A ring is wanted to soften the end of stroke in a small air cylinder. It lies in a recess 16 mm across and 1 mm deep in the piston's face, round a 10 mm rod, and meets a flat metal face 10.5 mm inside and 16.4 mm outside. The piston must stop 1 mm short of that face, pressed on with up to 241 N. The ring sits in greased, compressed air. The product uses four, so 2,000 are needed a year.

Grease and air suit nitrile rubber. A flat ring needs no mould: it is cut from 2 mm strip with a steel-rule die. Half its thickness sits in the recess, which centres it, and half stands out as the stop. Glue holds it there, as the greased face that it meets could otherwise draw it out.

The 10.5 mm hole lets it pass freely over the rod when it is fitted; in use the rod moves with piston and ring, and does not rub. That leaves 114 mm² of rubber, so 241 N presses it with 2.1 MPa. A hard grade, 90 Shore A, keeps the squeeze small, because the stop also sets where the jaw comes to rest.

CAD program (build123d, mm):

```python
"""Bumper."""

from build123d import *

ROD_CLEAR = 10.5  # wherever a rod passes without touching
BUMPER_D = 16
BUMPER_T = 2
UP = (Align.CENTER, Align.CENTER, Align.MIN)

with BuildPart() as bumper:
    Cylinder(BUMPER_D / 2, BUMPER_T, align=UP)
    Hole(ROD_CLEAR / 2)

result = bumper.part
```
